A toy robot's arm hangs on this axle. The legs swing it through a crank, and the crank must slip when a child turns the arm. Distances run inward from the shoulder's centre.

- Shoulder ball, in two halves: pocket from 9.75 to 11.9, 14.2 mm high between two ribs and open toward front and rear; hole 11.1 mm in the wall behind it.
- Torso wall: hole 11.3 mm, at about 14 to 16.
- Crank: bore 8.6 mm, narrowing to 8.4; hub from 17.8 to 25, carried by the torso at 21.5.
- Friction ring, 25 to 27: must turn with the axle; hole 6.25 mm with flats 5.05 apart.
- Spring behind the ring, 7 mm long when fitted, 40 N, held by a washer-head tapping screw, 2.3 x 6 mm.
- Slip torque 0.09 N m. Lifting the robot by a hand held out sideways puts 8.3 N 130 mm outboard.
- Needed: 200,000 a year.

Acetal, because the axle rubs in the torso and in the crank without grease, and injection moulding, because it is anything but round at its ends.

A head 14 mm square and 1.8 mm thick drops into the ball's pocket as the halves close. It passes the 0.09 N m with about 6 N across its width, and needs no screw. Behind it the axle is 11 mm thick, and at 17.8 mm it steps down to 8.4 mm. There 57% of the lifting moment is left: 0.57 x 8.3 N x 145 mm / 51 mm³ = 13 MPa.

The crank's hub rests on that step, which becomes a second friction face. The tail, 6 mm with flats 4.8 mm apart, keys the ring but lets it slide under the spring. It ends at 34 mm, where the screw has a 7.5 mm pilot hole.

A 5 mm bore from the head cores out the thick part, so that it doesn't sink.

CAD program (build123d, mm):

```python
"""Arm axle. Its square head is keyed in the ball; w runs inward from the shoulder's centre"""

import math
from itertools import pairwise
from build123d import *

DRAFT, LEAST_DRAFT = 1.0, 0.6
PILOT_D = 1.8


def tan(degrees):
    return math.tan(math.radians(degrees))


def rectangle(u0, v0, u1, v1):
    return [(u0, v0), (u1, v0), (u1, v1), (u0, v1)]


def inset(points, by):
    """The outline with every side moved inward."""
    turn = math.copysign(1, sum(a[0] * b[1] - a[1] * b[0] for a, b in pairwise([*points, points[0]])))
    ways = [(Vector(*b) - Vector(*a)).normalized() for a, b in pairwise([points[-1], *points, points[0]])]
    moves = [(a + b) * (turn * by / (1 + a.dot(b))) for a, b in pairwise(ways)]
    return [(u - move.Y, v + move.X) for (u, v), move in zip(points, moves)]


def flat(points):
    return Face(Wire.make_polygon(points))


def stack(points, *levels):
    """An outline carried along the pull through levels (w, inset)."""
    rings = [[(u, v, w) for u, v in inset(points, by)] for w, by in levels]
    sides = [flat([a[k - 1], a[k], b[k], b[k - 1]]) for a, b in pairwise(rings) for k in range(len(points))]
    solid = Solid(Shell([flat(rings[0]), *sides, flat(rings[-1])]))
    return solid.fix()


def block(points, w0, w1, draft=0.0):
    """An outline at w0, drawn out to w1 and widening on the way by its draft."""
    return stack(points, (w0, 0), (w1, -abs(w1 - w0) * tan(draft)))


def post(at, d, w0, w1, draft=LEAST_DRAFT):
    """A round post, d across at w0 and widening toward w1 by its draft."""
    length, base = abs(w1 - w0), Plane((*at, w0), (1, 0, 0), (0, 0, w1 - w0))
    return Solid.make_cone(d / 2, d / 2 + length * tan(draft), length, base) if draft else Solid.make_cylinder(d / 2, length, base)


def turned(profile, at=(0, 0), side=1):
    """A profile of (radius, w) turned about the pull."""
    return Solid.revolve(flat([(at[0] + r, at[1], side * w) for r, w in profile]), 360, Axis((*at, 0), (0, 0, 1)))


def pilot(at, w0, w1):
    """A cored hole for a tapping screw, with a lead-in at w0."""
    way = math.copysign(1, w1 - w0)
    return turned([(0, w0 - way), (PILOT_D / 2 + 0.3, w0 - way), (PILOT_D / 2 + 0.3, w0), (PILOT_D / 2, w0 + 0.4 * way), (PILOT_D / 2 - abs(w1 - w0) * tan(LEAST_DRAFT), w1), (0, w1)], at)


FLANK = 13.5
SPINDLE_D = 11
SPINDLE_STEP = 17.8
SLIP_FACE = 25
SPINDLE_END = 34
SHOULDER_WALL = 1.6
SPINDLE_HEAD, SPINDLE_HEAD_T = 14, 1.8
SPINDLE_SHAFT = 8.4
SPINDLE_TAIL = 6
SPINDLE_FLATS = 4.8


def spindle_key(grow, w0, w1):
    flats = (SPINDLE_FLATS + grow) / 2
    return post((0, 0), SPINDLE_TAIL + grow, w0, w1, -LEAST_DRAFT) & block(rectangle(-5, -flats, 5, flats), w0, w1, -LEAST_DRAFT)


start = FLANK - SHOULDER_WALL - 0.25 - SPINDLE_HEAD_T
with BuildPart() as axle:
    with BuildSketch(Plane.XY.offset(start)):
        RectangleRounded(SPINDLE_HEAD, SPINDLE_HEAD, 1)
    extrude(amount=SPINDLE_HEAD_T)
    add([post((0, 0), SPINDLE_D, start + 1, SPINDLE_STEP, -LEAST_DRAFT), post((0, 0), SPINDLE_SHAFT, SPINDLE_STEP - 1, SLIP_FACE - 0.4, -LEAST_DRAFT), spindle_key(0, SLIP_FACE - 1, SPINDLE_END)])
    add([post((0, 0), 5, start - 1, SLIP_FACE - 2.2, -DRAFT), pilot((0, 0), SPINDLE_END, SPINDLE_END - 7.5)], mode=Mode.SUBTRACT)

result = axle.part
```
